A drone's propeller blade swings on a fixed steel pin, and its moulded nylon root needs a lining that lasts.

- The pin is stainless, 7.94 mm in diameter.
- The root is 10 mm thick, with a rounded end 13 mm in radius about the pin. Between an 18 mm boss round the pin and a 2.5 mm rim, both faces are cored out to a web 4.5 mm thick.
- Flat plastic washers, 8.2 mm inside and 18 mm outside, slide on both faces of the root. Nothing may stand proud of it.
- Pull across the pin: 1.6 kN at full speed.
- Motion: 90° each way by hand when folding, and small swings in flight. No lubrication.
- The lining must not turn or creep out of the nylon.
- Surroundings: water, dust, crop chemical.
- Quantity: 2,400 a year.

Pressure first: 1,600 N over 8 x 10 mm is 20 MPa, which brass carries easily at this slow, occasional swing. Brass also runs on stainless steel without seizing and turns fast from bar, which matters at 2,400 a year.

The bore is 8 mm, giving 0.06 mm of play on the pin, with 0.3 mm chamfers so that the pin enters cleanly. The length is exactly the root's 10 mm, so the ends lie flush under the washers.

I place the bush in the blade's mould and let the nylon flow round it. A waist 2 mm wide, turned down from 11 to 10.2 mm at mid-length, fills with nylon and stops the bush sliding out. Against turning it relies on the nylon's shrinkage and grip, which should be tested. The 11 mm outside keeps a 1.5 mm wall, 1.1 mm at the waist, and leaves 7.5 mm of nylon round the eye, of which the 1.5 mm between boss and rim is only the 4.5 mm web.

The model, in CadQuery:

```python
"""Blade bush."""

import cadquery as cq

ROOT_T = 10
BUSH_D, BUSH_GROOVE = 11, (10.2, 2)  # a brass bush is moulded into each root; its waist holds it
SLEEVE_D = 8


def revolved(profile):
    """A turned piece from its half section, (radius, height)."""
    return cq.Workplane("XZ").polyline(profile).close().revolve(360, (0, 0, 0), (0, 1, 0))


BUSH_PROFILE = [(BUSH_D / 2, ROOT_T / 2), (BUSH_D / 2, BUSH_GROOVE[1] / 2), (BUSH_GROOVE[0] / 2, BUSH_GROOVE[1] / 2)]
BUSH_OUTSIDE = [*BUSH_PROFILE, *[(r, -z) for r, z in reversed(BUSH_PROFILE)]]


def make_blade_bush():
    r, end = SLEEVE_D / 2, ROOT_T / 2
    return revolved([*BUSH_OUTSIDE, (r + 0.3, -end), (r, 0.3 - end), (r, end - 0.3), (r + 0.3, end)])


result = make_blade_bush()
```
